A gripper beam, a 50 mm square tube with 7 mm corners, swings through 90 degrees about a hub 45 mm in diameter whose axis lies 75 mm behind the beam's rear face. Two of these pieces side by side tie beam and hub together, and between them carry up to 6.1 kN across the line from hub to beam. The post that holds the hinge ends in a square tube 45 mm above the axis, which they must clear throughout the swing, and the hub leaves 52 mm of width. Eighty are needed a year, for a workshop with oil and dust.

The load crosses the 75 mm from hub to beam, so at the beam's face the pair bends with 6.1 x 75 = 458 N m. Flat plates on edge suit that. In 10 mm S355, 68 mm deep, two of them have 15,400 mm3 and reach 30 MPa.

The round end has a radius of 34 mm. That clears the post's end by 11 mm at every angle, and leaves 11 mm of steel round the hub's hole. The flanks run straight back from it at the full 68 mm, so the weld on the beam is as long as the plate is deep.

The hole is 45.4 mm, 0.4 over the hub, so the parts slip together and the weld closes the gap. Being flat and symmetrical, both plates are the same laser-cut piece with no left or right. They need no machining, because the hub is bored for its bushes after everything is welded.

The model, in CadQuery:

```python
"""Pivot lug."""

import math
import cadquery as cq

WELD_GAP = 0.4
HUB_D = 45
LUG_T = 10
LUG_H = 68
BEAM_SECTION = (50, 50, 4, 7)
BEAM_X = 100

BEAM_FACE = BEAM_SECTION[0] / 2


def lug(radius, length, root):
    """An eye at the origin whose flanks run on to a straight root, length away on +x."""
    lean = math.atan2(root / 2, length) + math.acos(radius / math.hypot(length, root / 2))
    x, y = radius * math.cos(lean), radius * math.sin(lean)
    return (
        cq.Workplane("XY")
        .moveTo(x, y)
        .threePointArc((-radius, 0), (x, -y))
        .lineTo(length, -root / 2)
        .lineTo(length, root / 2)
        .close()
    )


def lug_piece(radius, length, root, thickness, bore):
    return (
        lug(radius, length, root)
        .extrude(thickness)
        .faces(">Z")
        .workplane(origin=(0, 0, 0))
        .hole(bore)
    )


result = lug_piece(LUG_H / 2, BEAM_X - BEAM_FACE, LUG_H, LUG_T, HUB_D + WELD_GAP)
```
